Cartons of up to 18 kg, at least 220 mm wide and 300 mm long, ride on a short belt conveyor. Between its two rollers the belt needs something to slide on, and that is your part. 120 a year, in a dry hall with carton dust.

Measure from the conveyor's middle, at the height of the roller axes. The rollers are 113 mm in diameter and lie 395 mm to each side along the belt. One of them can be moved 12 mm inward to fit the belt. The belt is 396 mm wide, and its underside runs level with the rollers' tops.

Two side tubes stand 404 mm apart, inner face to inner face. Each has holes for M5 screws at 240 mm to each side of the middle, 40 mm above the roller axes; the screws can be driven only from outside. The returning belt runs underneath.

A flat sheet with its edges turned down fills the gap between the side tubes and gives the screws something to hold. It is 2 mm galvanised DX51D, laser cut and bent to a channel 404 mm wide with 30 mm flanges. The zinc also covers the sliding face, where paint would wear off.

The top lies 56.5 mm above the axes, so the belt passes from roller to bed without a step. The bends have an outer radius of 4 mm, which leaves 396 mm of flat, just the belt's width.

If the long edges only rested, an 18 kg carton would bend the sheet with about 13 N m. Over 300 mm of its length that is 65 MPa, so 2 mm is enough.

The bed is 660 mm long. With the roller fully inward, its end still clears the roller by 3 mm at the flange's lower edge. Each flange has two 7.1 mm holes for pressed-in M5 standoffs, since no hand reaches a loose nut there.

CAD program (build123d, mm):

```python
"""Slider bed. ."""

from build123d import *

STANDOFF_D = {3: 4.2, 5: 7.1}
SHEET = 2
SIDE = (30, 130)
SIDE_X = 232
DRUM_D = 113
BED = (660, 30)
BED_SCREW = (240, 40)
SPAN = 2 * (SIDE_X - SIDE[0])
UNDER_TOP = (Align.CENTER, Align.CENTER, Align.MAX)


def both_sides(x, ys):
    return [(side * x, y) for y in ys for side in (1, -1)]


def bent_section(outside, t, plane=Plane.XY):
    """Section of a bent sheet: the metal lies left of the line 'outside', and the inner radius is one thickness."""
    spots = [Vector(p) for p in outside]
    ways = [(b - a).normalized() for a, b in zip(spots, spots[1:])]
    lefts = [Vector(-w.Y, w.X) for w in ways]
    inside = [p + (a + b) * t / (1 + a.dot(b)) for p, a, b in zip(spots, [lefts[0], *lefts], [*lefts, lefts[-1]])]
    with BuildSketch(plane) as section:
        Polygon(*spots, *inside[::-1], align=None)
        for k in range(1, len(spots) - 1):
            turns_left = ways[k - 1].cross(ways[k]).Z > 0
            for line, radius in ((spots, 2 * t if turns_left else t), (inside, t if turns_left else 2 * t)):
                fillet(section.vertices().sort_by_distance(line[k])[0], radius)
    return section.sketch


def holes(face, spots, d, depth):
    """Plain holes that go into a face, against its z."""
    with Locations(face), Locations(*spots):
        Cylinder(d / 2, depth, align=UNDER_TOP, mode=Mode.SUBTRACT)


def facing(axis, at):
    """A face square to X or Y that looks outward from the middle; on it, the second coordinate is the height."""
    sign = 1 if axis[0] == "+" else -1
    if axis[1] == "X":
        return Plane((at, 0, 0), (0, sign, 0), (sign, 0, 0))
    return Plane((0, at, 0), (-sign, 0, 0), (0, sign, 0))


x, top = SPAN / 2, DRUM_D / 2
with BuildPart() as bed:
    extrude(bent_section([(x, top - BED[1]), (x, top), (-x, top), (-x, top - BED[1])], SHEET, Plane.XZ), BED[0] / 2, both=True)
    holes(facing("+X", x), both_sides(BED_SCREW[0], [BED_SCREW[1]]), STANDOFF_D[5], SPAN)

result = bed.part
```
